A small floor robot rests at the back on a free steel ball of 19 mm. We need the piece that holds the ball and lets it roll in any direction. Datum: the ball's centre, x across the robot, z up.

The belly pan round it has a bore of 23.5 at its lower rim, z -2.7, widening to 24.1 at z 9.8. There the pan offers four posts, 4.2 across and bored for thread-forming screws of 2, at x ±15, y ±2.8. The battery lies above, at z 14.7.

The ball goes in from below after the piece is mounted, and the owner takes it out from below to clean off hair, without opening the robot. It must stand at least 6 mm out of the pan.

In use the ball carries 2.2 N. If the robot falls off a sofa onto it, reckon with 1000 N upward. Make 5,000 a year.

The ball slides on whatever holds it, so I choose acetal, which runs dry on steel and also makes good snap fingers. It is moulded.

The ball touches three narrow pads, 35 degrees from its top, not a full socket that would pack with hair. In the fall each pad takes 1000 / (3 cos 35) = 407 N. That force lifts the cup off its posts, so four screws share it, 250 N each, through two ears 12 wide and 4 thick. Ears 1.8 thick would fail: 500 N on each, with a lever of 3.5 from the screws to the skirt, makes 1750 N mm and 270 MPa. Even if the screw heads keep the ears flat, half of that is left, twice the 65 MPa or so at which acetal yields. At 4 thick it is 55 MPa. The roof between the ears is 4 thick too, since thicker ears alone would still hang on 1.8 at the skirt. That leaves 0.9 under the battery, so the screw heads are sunk 2.2 into the ears. Acetal so thick must be packed well, lest it have voids, so the gate is in the side of an ear, next to the skirt. From the ear's end the melt would have to pass the recesses, where the floor is only 1.8 thick and freezes first. Whether these ears, and the screws in their posts, hold in a fall is still to be tested.

Below, two slits and two notches part the skirt into four fingers. Each has a barb that stands 0.3 inside the ball's radius. The fingers spread by that much as the ball snaps in, and the pan's bore leaves them 0.55. The notches are 3 wide, so that a small lever gets under the ball.

The barbs are undercut, so blades of the mould reach them through windows in the roof, tapered by 3.5 degrees. I estimate 35 N to push the ball in, still to be tested.

The part in build123d (millimetres):

```python
"""Caster cup. Its origin is the centre of the ball. The ball snaps in from below between four fingers, with 35 N, and is levered out at the two notches for cleaning."""

import math
from build123d import *

SLOPE = math.tan(math.radians(0.7))  # draft of ribs, bosses and bores
SHUT_OFF = math.tan(math.radians(3.5))  # draft of faces along which the mould's halves meet
CLEAR = 2.3
WHEEL_R = 45
LEAN = 4
BALL_D, BALL_Y = 19, 36.5
BALL_Z = (BALL_D / 2 - WHEEL_R + BALL_Y * math.sin(math.radians(LEAN))) / math.cos(math.radians(LEAN))
BOSS_Z = -35.7
NOTCH_W = 3
CUP_X, CUP_Y, CUP_Z, CUP_T, CUP_R, CUP_BORE = 15, 2.8, -23.2, 4, 11.2, 9.65
SINK_D, SINK = 4.4, 2.2  # recesses that keep the screw heads clear of the battery
CUP_SCREWS, CUP_EAR_R = [(s * CUP_X, t * CUP_Y) for s in (-1, 1) for t in (-1, 1)], 3.2  # about the ball; the cup's ears reach so far around them
BARBS, BARB_W, BARB_R = (60, 120, 240, 300), 3.6, 9.2  # they keep the ball
FINGER_TOP, SLIT, PAD_ANGLE = 1, 1.2, 35  # the cup's fingers start so far above the ball's centre; its pads lie so many degrees from the ball's top


def slab(x, y, z, tip=None, slope=SLOPE):
    """A box between pairs of coordinates; with tip ("+z", "-y", ...) it has that size at that end and is drafted toward the other."""
    spans = [sorted(x), sorted(y), sorted(z)]
    if not tip:
        return Solid.make_box(*(b - a for a, b in spans), Plane(tuple(a for a, b in spans)))
    k = "xyz".index(tip[1])
    ends, (u, v) = spans[k][::-1 if tip[0] == "+" else 1], [s for i, s in enumerate(spans) if i != k]
    rims = []
    for level, more in zip(ends, (0, slope * abs(ends[1] - ends[0]))):
        corners = [[u[0] - more, v[0] - more], [u[1] + more, v[0] - more], [u[1] + more, v[1] + more], [u[0] - more, v[1] + more]]
        rims.append(Wire.make_polygon([(*c[:k], level, *c[k:]) for c in corners]))
    return Solid.make_loft(rims, ruled=True)


def around(middle, width):
    return middle - width / 2, middle + width / 2


def barb_window():
    """The mould reaches a barb of the caster cup through its roof."""
    height = (BOSS_Z - BALL_Z, CUP_Z - BALL_Z + CUP_T)
    return slab((CUP_BORE - 1, CUP_R), around(0, BARB_W), height, "-z", SHUT_OFF) & slab((0, CUP_BORE), around(0, CUP_R), height, "-z")


top, foot = CUP_Z - BALL_Z, BOSS_Z - BALL_Z
with BuildPart() as barb:
    with BuildSketch(Plane.XZ):
        Polygon((BARB_R, foot), (CUP_BORE + 0.3, foot), (CUP_BORE + 0.3, foot + 2), align=None)
    extrude(amount=BARB_W, both=True)
    add(barb_window(), mode=Mode.INTERSECT)
with BuildPart() as cup:
    with BuildSketch(Plane.XY.offset(top)):
        RectangleRounded(2 * (CUP_X + CUP_EAR_R), 2 * (CUP_Y + CUP_EAR_R), CUP_EAR_R)
        with Locations(*CUP_SCREWS):
            Circle(CLEAR / 2, mode=Mode.SUBTRACT)
    extrude(amount=CUP_T)
    with Locations(*[(x, y, top + CUP_T - SINK) for x, y in CUP_SCREWS]):
        Cone(SINK_D / 2, SINK_D / 2 + SLOPE * SINK, SINK, align=(Align.CENTER, Align.CENTER, Align.MIN), mode=Mode.SUBTRACT)
    with BuildSketch(Plane.XZ):
        Polygon((CUP_R, foot), (CUP_R + 0.3, top + CUP_T), (0, top + CUP_T), (0, top), (CUP_BORE - 0.15, top), (CUP_BORE, foot), align=None)
    revolve(axis=Axis.Z)
    pad = slab((2, CUP_BORE + 0.5), around(0, 1.4), (2, top + 0.5), "-z") - Rotation(0, PAD_ANGLE, 0) * slab((-20, 20), (-5, 5), (-20, BALL_D / 2 + 0.03))
    with PolarLocations(0, 3, start_angle=90):
        add(pad)  # the ball runs on these
    with Locations(*[Rotation(0, 0, angle) for angle in BARBS]):
        add(barb_window(), mode=Mode.SUBTRACT)
        add(barb.part)
    add([slab((-15, 15), around(0, NOTCH_W), (foot, FINGER_TOP), "+z"), slab(around(0, SLIT), (-15, 15), (foot, FINGER_TOP), "+z")], mode=Mode.SUBTRACT)

result = cup.part
```
